All cables and the air supply of a floor-mounted robot arm enter through one plate at the back of its cast base. Measured from the middle of the plate:

- The base has a window 132 mm wide and 100 high, and six M5 threads: at 73 mm to each side, at mid-height and 51 mm above and below it.
- Two heavy-duty sockets stand upright, 41 mm to each side. Each has a flange of 43 by 93 mm, an insert of 34 by 59 mm that passes through, and four M4 screws on 32 by 83 mm, put in from outside.
- A bulkhead union for air, thread M12, sits 38 mm above the middle.
- Inside, a harness bracket is held by two M4 screws on the centre line, 19.5 and 30.5 mm below the middle. They go in from outside, with serrated washers under their heads, into threads in the bracket.
- One of the sockets carries the motors' 220 V, so the plate must be earthed. Its earth wire ends on the bracket.
- Plugs are pushed and pulled by hand. Nobody can hold a nut behind the sockets once the plate is wired.
- Dry factory air; 400 a year.

The sockets' screws come from outside and nobody reaches behind, so the plate itself has to hold their threads. That sets its thickness: 4 mm of steel gives an M4 screw 5.7 turns. Thinner sheet would need eight pressed-in nuts.

It is a flat blank of DC01, 164 by 118 mm, which covers the window by 16 mm at the sides and 9 mm above and below. The laser cuts the outline, both socket openings and the plain holes. The eight M4 threads are tapped in a jig.

The openings are 35 by 60 mm, half a millimetre clear of the inserts all round. That leaves 47 mm of plate between them for the 12.5 mm air hole and the two bracket holes. The M5 heads at the edge stay 6 mm clear of the socket flanges.

Tumbling takes the burrs off, and powder coat protects the steel. The eight threads are plugged while it is sprayed, or the screws would jam. The coat also insulates, so the plate gets its earth through the bracket's screws: their serrated washers bite through to the steel and must not be left out or changed for plain ones.

CAD program (build123d, mm):

```python
"""Connector plate."""

import math
from typing import NamedTuple
from build123d import *

class Holes(NamedTuple):
    """Like holes in a face. A thread or a reamed hole is `depth` long; `head` and `sunk` give a counterbore."""
    face: Plane
    at: list
    d: float
    depth: float
    kind: str = "drilled"
    through: bool = True
    head: float = 0
    sunk: float = 0


def top(z, x=0, y=0):
    return Plane((x, y, z), (1, 0, 0), (0, 0, 1))


def rear(x, y=0, z=0):
    return Plane((x, y, z), (0, 1, 0), (1, 0, 0))


def corners(w, h, x=0, y=0):
    return [(x + i * w / 2, y + j * h / 2) for i in (-1, 1) for j in (-1, 1)]


PITCH = {3: 0.5, 4: 0.7, 5: 0.8, 6: 1.0, 8: 1.25, 12: 1.75}
CLEAR = {3: 3.4, 4: 4.5, 5: 5.5, 6: 6.6, 8: 9, 12: 13.5}
PANEL_X, PANEL_Z, PANEL = 183, 101, (164, 118, 4)
BASE_PANEL_HOLES = Holes(rear(PANEL_X, 0, PANEL_Z), corners(146, 102) + [(-73, 0), (73, 0)], 5, 14, "tapped")
SOCKET_Y = 41
SOCKET_CUT = (35, 60)
SOCKET_AT = corners(32, 83)
INLET_Z = 38
BULKHEAD = (12, 15, 13, 20)  # thread, hexagon, length outside and inside
PANEL_SOCKET_HOLES = Holes(top(PANEL[2]), [(x + s * SOCKET_Y, y) for s in (-1, 1) for x, y in SOCKET_AT], 4, PANEL[2], "tapped")
BRACKET_Z = -45.5
BRACKET_AT = [(0, 15), (0, 26)]


def outline(points):
    """A closed sketch. A third number rounds that corner, or chamfers it if it is negative."""
    with BuildSketch() as sketch:
        with BuildLine():
            Polyline([p[:2] for p in points], close=True)
        make_face()
        for x, y, size in (p for p in points if len(p) > 2):
            corner = sketch.vertices().sort_by_distance((x, y, 0))[0]
            fillet(corner, size) if size > 0 else chamfer(corner, -size)
    face = sketch.face()
    return face if face.normal_at().Z > 0 else -face


def oblong(x0, x1, y0, y1, r=0):
    return outline([(x, y, r) if r else (x, y) for x, y in ((x0, y0), (x1, y0), (x1, y1), (x0, y1))])


def panel(w, h, r=0):
    return oblong(-w / 2, w / 2, -h / 2, h / 2, r)


def prism(face, shape, height, draft=0, mode=Mode.ADD):
    """The shape, drawn on a face and raised from it; a negative height sinks it."""
    placed = face * shape
    return extrude(placed if height > 0 else -placed, abs(height), taper=draft, mode=mode)


def turned(profile, face=Plane.XY, mode=Mode.ADD):
    """A profile of (radius, z), revolved about the normal of a face."""
    return revolve(face.location * (Plane.XZ * outline(profile)), Axis(face.origin, face.z_dir), mode=mode)


def core_hole(holes):
    """Diameter and depth of the drilling."""
    if holes.kind == "tapped":
        return round(holes.d - PITCH[holes.d] + 0.01, 1), holes.depth + (0 if holes.through else 3 * PITCH[holes.d])
    if holes.kind == "reamed":
        return round(holes.d - 0.2, 1), holes.depth + 1
    return holes.d, holes.depth


def drill(*patterns):
    for holes in patterns:
        d, depth = core_hole(holes)
        profile = [(0, 0), (holes.head / 2, 0), (holes.head / 2, -holes.sunk), (holes.d / 2, -holes.sunk)] if holes.head else [(0, 0), (holes.d / 2, 0)]
        profile += [(holes.d / 2, -holes.depth)]
        profile += [(0, -holes.depth)] if holes.through else [(d / 2, -holes.depth), (d / 2, -depth), (0, -depth - d / 2 * math.tan(math.radians(20)))]
        with BuildPart(mode=Mode.PRIVATE) as hole:
            turned(list(dict.fromkeys(profile)))
        with Locations(*spots(holes)):
            add(hole.part, mode=Mode.SUBTRACT)


def spots(holes, lift=0):
    return [holes.face.location * Pos(x, y, lift) for x, y in holes.at]


t = PANEL[2]
with BuildPart() as plate:
    prism(Plane.XY, panel(*PANEL[:2], 4), t)
    for side in (-1, 1):
        prism(top(0, side * SOCKET_Y), panel(*SOCKET_CUT, 2), t, mode=Mode.SUBTRACT)
    drill(Holes(top(t), BASE_PANEL_HOLES.at, CLEAR[5], t), Holes(top(t), [(0, INLET_Z)], BULKHEAD[0] + 0.5, t),
          Holes(top(t, 0, BRACKET_Z), BRACKET_AT, CLEAR[4], t), PANEL_SOCKET_HOLES)

result = plate.part
```
